The connector box behind a robot's base is a U-shaped channel, open at both ends. Design the piece that closes an end.

1. The channel is 3 mm mild steel, 514 mm long. Outside it is 241 mm wide and 194 mm high, with 6 mm radii at its two lower corners.
2. A flat steel rim, 520 mm long, is fixed on top of the channel and overhangs each end by 3 mm. Nothing may stand out beyond it.
3. The box must stay tight against splashed water for good. The ends are never opened.
4. The box carries no load beyond knocks and its own sockets. It is coated after it is assembled.
5. Two ends per box and 1,000 boxes a year.

An end that is never opened can be welded, which seals it without a gasket or screws. That calls for the same mild steel as the channel.

The piece is a flat laser-cut blank of 3 mm sheet, 241 x 194 mm. It lies over the channel's end rather than inside it. Two thicknesses of 3 mm bring 514 mm up to 520, so the side ends flush with the rim. The joint is open from outside all the way round, and the welder can reach it.

Equal thickness on both sides of the seam lets them heat alike. The two lower corners have the channel's 6 mm radius, so no corner sticks out. The upper ones stay square under the rim, where the last seam runs. There are no holes or bends, and the same blank fits either end.

The part in build123d (millimetres):

```python
"""Box side."""

from build123d import *

WAYS = {"+X": (1, 0, 0), "-X": (-1, 0, 0), "+Y": (0, 1, 0), "-Y": (0, -1, 0), "+Z": (0, 0, 1), "-Z": (0, 0, -1)}
CENTRE = (0, 0)
CUT = Mode.SUBTRACT


def point(axis, level, spot=CENTRE):
    u, v = spot[:2]
    return Vector({"X": (level, u, v), "Y": (u, level, v), "Z": (u, v, level)}[axis[-1]])


def facing(way, level=0, spot=CENTRE, toward=None):
    """The place at that level and spot whose z points the given way."""
    return Plane(point(way, level, spot), WAYS[toward or ("+Y" if way[1] == "X" else "+X")], WAYS[way]).location


BASE_BACK = -400
SHEET, BEND_RADIUS = 3, 3
BOX_BACK = -641
BOX_FLOOR = 20
BOX_WALL_TOP = 214


def sketch(corners, plane=Plane.XY):
    """A polygon whose corners are rounded where they have a radius."""
    turn = sum(a[0] * b[1] - b[0] * a[1] for a, b in zip(corners, [*corners[1:], corners[0]]))
    with BuildSketch(plane) as outline:
        Polygon(*[corner[:2] for corner in corners[::1 if turn > 0 else -1]], align=None)
        for u, v, radius in (corner for corner in corners if corner[2:] > (0,)):
            fillet(outline.vertices().sort_by_distance((u, v, 0))[0], radius)
    return outline.sketch


def across(axis, level):
    return Plane(facing({"X": "+X", "Y": "-Y", "Z": "+Z"}[axis], level))


def prism(corners, axis, start, end, mode=Mode.ADD, draft=0):
    """Extrudes an outline from one level to another."""
    return extrude(sketch(corners, across(axis, start)), abs(end - start), dir=point(axis, end - start).normalized(), taper=draft, mode=mode)


def rounds(d, axis, start, end, spots=(CENTRE,), mode=Mode.ADD):
    """A cylinder at each spot."""
    with Locations(*[facing("+" + axis, (start + end) / 2, spot) for spot in spots]):
        return Cylinder(d / 2, abs(end - start), mode=mode)


def panel(outline, thickness, holes=(), windows=()):
    """A flat piece with round holes (diameter, spots) and windows."""
    with BuildPart() as sheet:
        prism(outline, "Z", 0, thickness)
        for d, spots in holes:
            rounds(d, "Z", 0, thickness, spots, CUT)
        for window in windows:
            prism(window, "Z", 0, thickness, CUT)
    return sheet.part


corner = BEND_RADIUS + SHEET

result = panel([(BOX_BACK, BOX_WALL_TOP), (BOX_BACK, BOX_FLOOR, corner), (BASE_BACK, BOX_FLOOR, corner), (BASE_BACK, BOX_WALL_TOP)], SHEET)
```
